- Turns a small camera left and right inside a dome and carries its tilt axis. 10 a year; it works in dry air inside a sealed housing.
- Datum: the point where both axes cross; pan about z, tilt about x.
- Pan bearings: 3 x 7 x 3 mm, inner faces at z = -34.5 and 31, held by 2.9 mm screws.
- Pan drive: pinion of 28 teeth, module 1, at y = 35, z = -34 to -30; 0.25 N m peak on the pan axis.
- Tilt bearing: 3 x 7 x 3 mm, inner face at x = -18.
- Tilt servo: case 20 x 9 mm, ears bear at x = 21.7, screws at z = -17.5 and 7.5; its case spans z = -15 to 5.
- Camera with cradle: x = -17.5 to 15.5, sweeps a radius of 27.5; tilt is 45 degrees each way.
- Dome: inside radius 43, centred on the datum.

Gear, frame and the tilt bearing's seat turn together, so I make them one piece. Sintered PA12 gives the teeth and the closed frame at once, and runs dry against a plastic pinion. The bearing seat is reamed afterwards to 7.02 mm.

A centre distance of 35 mm leaves 70 - 28 = 42 teeth. At its tips the gear lies 40.5 mm from the dome's centre, 2.5 clear of the inside. Each tooth is thinned by 0.1 mm, so the pair has about 0.2 / 21 rad = 0.5 degrees of play. Tooth force at peak is 0.25 / 0.021 = 12 N.

The frame is 14 mm deep, and its window is 34.7 x 53 mm for the camera's swing. One arm, 4.5 mm thick, holds the tilt bearing. The other, 5 mm, has a window for the servo; the strips beside it are 2.3 mm wide. Bosses of 4.2 mm touch only the inner rings of the pan bearings.

CAD program (build123d, mm):

```python
"""Yoke. Turns about the pan axis, on its gear."""

import math
from build123d import *

UP = (Align.CENTER, Align.CENTER, Align.MIN)
DOWN = (Align.CENTER, Align.CENTER, Align.MAX)
PILOT = {2.2: 1.7, 2.9: 2.3}  # for thread-forming screws in plastic


def polar(radius, angles):
    return [(radius * math.cos(math.radians(a)), radius * math.sin(math.radians(a))) for a in angles]


MODULE = 1
YOKE_TEETH = 42
GEAR_Z = -34
GEAR_T = 4
TOOTH_PLAY = 0.1
YOKE_X = (-18, 16.7)
YOKE_W = 14
YOKE_Z = 26.5
ARM_W = 5
SERVO_SIZE = (20, 9, 20)
SERVO_AXIS = 5
SERVO_EARS = [-17.5, 7.5]
SHELF_Z = (-34.5, 31)
SHELF_T = 4.5
PIVOT_BOSS = 4.2
PIVOT_SEAT = 7.02  # reamed right through: the tilt bearing slides up to a boss on the camera's cradle and is bonded there
TILT_SERVO = Plane((YOKE_X[1] + ARM_W, 0, 0), (0, 0, 1), (-1, 0, 0))
PIVOTS = [Plane((0, 0, SHELF_Z[0]), z_dir=(0, 0, -1)), Plane((0, 0, SHELF_Z[1]), z_dir=(0, 0, 1)), Plane((YOKE_X[0], 0, 0), z_dir=(-1, 0, 0))]


def spur_gear(teeth, phase):
    """Involute teeth of 20 degrees, each thinned for backlash; a tooth stands at the angle phase."""
    pitch_r, pressure = MODULE * teeth / 2, math.radians(20)
    base, tip, root = pitch_r * math.cos(pressure), pitch_r + MODULE, pitch_r - 1.25 * MODULE

    def half(r):
        roll = math.acos(min(base / r, 1))
        return math.degrees((math.pi * MODULE / 2 - TOOTH_PLAY) / (2 * pitch_r) + math.tan(pressure) - pressure - math.tan(roll) + roll)

    with BuildSketch() as gear:
        with BuildLine():
            for k in range(teeth):
                middle = phase + k * 360 / teeth
                rise, fall = ([polar(r, [middle + s * half(r)])[0] for r in (root, pitch_r, tip)] for s in (-1, 1))
                ThreePointArc(*rise)
                Line(rise[2], fall[2])
                ThreePointArc(*fall)
                Line(fall[0], polar(root, [middle + 360 / teeth - half(root)])[0])
        make_face()
    return gear.sketch


def cut_servo_seat(servo):
    """The window for a servo's case and the pilot holes for its ears."""
    with Locations(servo):
        with Locations((SERVO_AXIS - SERVO_SIZE[0] / 2, 0)):
            Box(SERVO_SIZE[0] + 0.4, SERVO_SIZE[1] + 0.4, ARM_W, align=UP, mode=Mode.SUBTRACT)
        with Locations(*[(x, 0) for x in SERVO_EARS]):
            Cylinder(PILOT[2.2] / 2, ARM_W + 2, align=UP, mode=Mode.SUBTRACT)


def cut_bearing_seats(pivots):
    with Locations(*pivots):
        with Locations((0, 0, SHELF_T)):
            CounterSinkHole(PIVOT_SEAT / 2, PIVOT_SEAT / 2 + 0.4, SHELF_T, 90)


with BuildPart() as yoke:
    with BuildSketch(Plane.XY.offset(GEAR_Z)):
        add(spur_gear(YOKE_TEETH, 90))
    extrude(amount=GEAR_T)
    with BuildSketch(Plane.XZ):
        with Locations((YOKE_X[0] - SHELF_T, GEAR_Z + GEAR_T)):
            RectangleRounded(YOKE_X[1] + ARM_W - YOKE_X[0] + SHELF_T, SHELF_Z[1] - 0.5 - GEAR_Z - GEAR_T, 3, align=Align.MIN)
        with Locations((YOKE_X[0], -YOKE_Z)):
            RectangleRounded(YOKE_X[1] - YOKE_X[0], 2 * YOKE_Z, 2, align=Align.MIN, mode=Mode.SUBTRACT)
    extrude(amount=YOKE_W / 2, both=True)
    with Locations(*PIVOTS[:2]):
        Cylinder(PIVOT_BOSS / 2, 1, align=DOWN)
        Cylinder(PILOT[2.9] / 2, 9, align=DOWN, mode=Mode.SUBTRACT)
    cut_servo_seat(TILT_SERVO)
    cut_bearing_seats(PIVOTS[2:])

result = yoke.part
```
